The carriage joins the soldering head to the cross beam's rails. Datum: the guide blocks' top faces, centred between them; x along the beam, y up, z forward.

- Four blocks, each 42 × 32, at x ±27.5, y ±32; M3 threads on 20 × 25.
- A fixed cover, y ±46, fills z 9 to 12. Open slots above and below it reach y ±59.
- The head's plate lies at z 22: M5 screws at x ±38, y ±53, and dowels at x −10, y ±53.
- A belt clamp behind takes two M4 screws at x ±4.5, y 4.2.
- A sensor flag behind takes M3 screws at x 0, y −30.5 and −37.5.

The head weighs 13 kg loaded, acting at most 119 ahead of the datum. The belt pulls with up to 125 N. Flux fume enters the slots. Build rate: 300 a year.

The load has to pass round the fixed cover, so the carriage is a U: a floor behind the cover and two arms through the slots. It is milled from one piece of 6061, because a joint between floor and arms would add its own error. The underside is cut first; channel, screw holes and arms follow in one clamping.

The floor is 8 thick, leaving 1 mm to the cover. All M3 and M4 heads on the cover's side are sunk for that reason. The arms are 10 thick, with 2 mm to the cover and 1 mm to the slots' outer edges, and end at z 22. An M5 thread, 13 deep, keeps 2.5 mm of metal on each side.

The guide blocks span 97 mm, so the carriage is 100 long. The head's 15 N m puts about 120 N on each block.

Two pressed dowels place the head's plate, so the head returns square after service.

CAD program (CadQuery, mm):

```python
"""X carriage."""

import cadquery as cq

LEAD_IN = 0.4
PITCH = {3: 0.5, 4: 0.7, 5: 0.8, 6: 1, 8: 1.25}
CLEAR = {3: 3.4, 4: 4.5, 5: 5.5, 6: 6.6, 8: 9}
COUNTERBORE = {3: 6.1, 4: 7.6, 5: 9.5}


def grid(us, vs):
    return [(u, v) for u in us for v in vs]


def pair(half, middle=0):
    return (middle - half, middle + half)


def moved(points, *origins):
    return [(u + a, v + b) for a, b in origins for u, v in points]


CARRIER_T = 8
PULLEY_3M = 18.34
CLAMP_T = 10
CLAMP_HOLES = grid(pair(4.5), [-CLAMP_T / 2])
FLAG_HOLES = grid([0], (10, 17))
FLAG_Y = -47.5
MGN15_HOLES = grid(pair(10), pair(12.5))
MGN15_BLOCKS = pair(27.5)
TIGHT = 0.01  # the reamed holes for the pressed dowels are twice this under 4
DOWEL_PRESS = 4 - 2 * TIGHT
X_RAILS = pair(32)
X_CLAMP = (0, PULLEY_3M / 2)
ARM_H, ARM_Y, ARM_T = 22, 53, 10
ARM_SCREWS, ARM_DOWELS = grid(pair(38), pair(ARM_Y)), grid([-10], pair(ARM_Y))
SLIDE = 100

floor = cq.Workplane("XY", origin=(0, 0, CARRIER_T))
arm_top = cq.Workplane("XY", origin=(0, 0, ARM_H))

carriage = (
    cq.Workplane("XY")
    .box(SLIDE, 2 * ARM_Y + ARM_T, ARM_H, centered=(True, True, False))
    .edges("|Z")
    .fillet(1)
    .cut(floor.rect(SLIDE, 2 * ARM_Y - ARM_T).extrude(ARM_H - CARRIER_T))
)

# What a carriage needs for its rail blocks, belt block and flag.
carriage = (
    carriage.copyWorkplane(floor)
    .pushPoints(moved(MGN15_HOLES, *grid(MGN15_BLOCKS, X_RAILS)))
    .cboreHole(CLEAR[3], COUNTERBORE[3], 3.5)
    .copyWorkplane(floor)
    .pushPoints(moved(CLAMP_HOLES, X_CLAMP))
    .cboreHole(CLEAR[4], COUNTERBORE[4], 4.3)
    .copyWorkplane(floor)
    .pushPoints(moved(FLAG_HOLES, (0, FLAG_Y)))
    .hole(3)
)

# A blind thread, drilled two and a half pitches deeper.
carriage = (
    carriage.copyWorkplane(arm_top)
    .pushPoints(ARM_SCREWS)
    .hole(5, 13)
    .copyWorkplane(arm_top)
    .pushPoints(ARM_SCREWS)
    .hole(round(5 - PITCH[5], 1), 13 + 2.5 * PITCH[5])
)

# A reamed or bored H7 hole with its lead-in.
carriage = (
    carriage.copyWorkplane(arm_top)
    .pushPoints(ARM_DOWELS)
    .cskHole(DOWEL_PRESS, DOWEL_PRESS + 2 * LEAD_IN, 90)
)

result = carriage
```
